- Keeps the hum of a small blower out of the plastic body that carries it. Each of the blower's three ears lies between two pads.
- Datum: the lower support, on the axis of one screw post.
- The support is a cross of two ribs, each 8.9 mm long and 1.3 mm wide at the top, where the pad lies.
- The post runs up through the joint, 4.9 mm in diameter at the support and 4.8 at its top, 4.4 mm up.
- The ear is 2 mm thick and 9.2 mm wide, with a 5.6 mm hole.
- A washer of 7 mm outside diameter is screwed down hard onto the post.
- The blower weighs 74 g and turns at 26,000 rpm, or 433 times a second.
- It runs indoors, in filtered air.
- Six per product: 360,000 a year.

Post and washer leave 4.4 mm for an ear of 2 mm, so each pad has 1.2 mm. I cut it 1.5 mm thick. The screw then squeezes it by 0.3 mm, or 20%, where the washer and the ribs bear, whatever the torque, since the washer stops on the post.

Natural rubber suits the job: it is springy, and neither oil nor sunlight reaches it here.

The hole is 5 mm, just over the post, so the pad centres itself. The outside is 9.5 mm and covers the full width of the ear and the ends of the ribs. The ribs press on narrow lines, which keeps the lower pad softer than a flat seat would.

The same ring serves above and below the ear, so nobody can mix up two kinds. At 360,000 a year a flat shape from a steel-rule die is the natural choice.

The part in CadQuery (millimetres):

```python
"""Blower pad."""

import cadquery as cq

PAD_T = 1.5

thickness = PAD_T

result = cq.Workplane("XY").circle(9.5 / 2).circle(5 / 2).extrude(thickness)
```
